- Pivot pin of a hidden snap joint in a folding ruler; it also holds the joint's spring compressed.
- Datum: back of the lower joint plate, where the pin's pull is taken.
- Both plates have 3.2 mm holes. The pin turns in the lower plate, and the upper plate slides 0.4 mm along it at each snap.
- A 0.7 mm leaf spring must be held with its underside 1.6 mm above the datum. Its hole is an oval, 3.8 × 2.3 mm. Spring rate: 72 N/mm.
- Room in the wood: 7 mm diameter, 0.95 mm below the datum and 0.65 mm above the spring.
- Pull: 62 N at rest, 90 N at each snap, 50,000 times.
- Assembled from one side, permanently; damp, lightly oiled.
- Quantity: 4.5 million a year.

The spring's height sets the joint's force: 0.1 mm of error is 7 N. So the pin has a shoulder. Its 3.1 mm shank is exactly 1.6 mm long, and the closing tool presses the spring onto the end of it while the tail is rolled tight.

Above the shoulder a 2.2 mm tail passes through the oval hole. Its end is hollow, with a 1.5 mm bore, so it rolls over without upsetting the shank. The rolled rim is 3.5 mm across and 0.3 mm high. It bears on both sides of the 2.3 mm width of the hole, and stays within the 0.65 mm of room.

The head is 6 mm across and 0.7 mm high, inside the 7 mm space, with a 1.4 mm ring bearing round the plate's hole.

The hollow end of the tail sees 90 N ÷ 2.03 mm² = 44 MPa in tension, which soft C10C carries easily. At this volume the rivet is cold headed from wire, then zinc plated against the damp.

The part in OpenSCAD (millimetres):

```openscad
// Rivet.

$fn = 96;

SHEET = 0.45;
PIVOT_HOLE = 3.2;
DETENT_H = 0.5;                             // of the upper plate's ridge and the lower plate's trough, which snap together
WEDGE = 0.1;                                // seated on sides and ends, the plates stay this far apart for wear
SPRING_T = 0.7;
BOW = 0.6;
SPRING_Z = WEDGE / 2 + SHEET - DETENT_H + BOW; // its seat, above the middle of the joint
HEAD_D = 6;
HEAD_H = 0.7;
SHANK_D = PIVOT_HOLE - 0.1;
TAIL_D = 2.2;
TAIL_BORE = 1.5;
CLINCH_D = 3.5;                             // wider than the pivot hole
CLINCH_H = 0.3;
RIVET_CORNER = 0.2;
HEAD_Z = -WEDGE / 2 - DETENT_H - SHEET;
SHANK_L = SPRING_Z - HEAD_Z;                // sets the spring's preload

clinched = true;

// Radius and height of each corner; the head bears at z = 0, the datum.
// The shank points down here; in the joint the rivet stands the other way up.
function rivet_profile(clinched) =
    let (
        neck = -SHANK_L - SPRING_T,
        tail = TAIL_D / 2,
        bore = TAIL_BORE / 2,
        proud = CLINCH_H * (pow(CLINCH_D, 2) / 4 - (pow(tail, 2) + tail * bore + pow(bore, 2)) / 3)
                / (pow(tail, 2) - pow(bore, 2))
    )
    concat(
        [
            [0, HEAD_H],
            [HEAD_D / 2 - RIVET_CORNER, HEAD_H],
            [HEAD_D / 2, HEAD_H - RIVET_CORNER],
            [HEAD_D / 2, 0],
            [SHANK_D / 2, 0],
            [SHANK_D / 2, -SHANK_L],
            [tail, -SHANK_L]
        ],
        clinched
            ? [
                [tail, neck],
                [CLINCH_D / 2, neck],
                [CLINCH_D / 2, neck - CLINCH_H],
                [tail, neck - CLINCH_H]
            ]
            : [
                [tail, neck - proud],
                [bore, neck - proud]
            ],
        [
            [bore, neck],
            [0, neck + bore / 2]
        ]
    );

module rivet() {
    rotate_extrude()
        polygon(rivet_profile(clinched));
}

rivet();
```
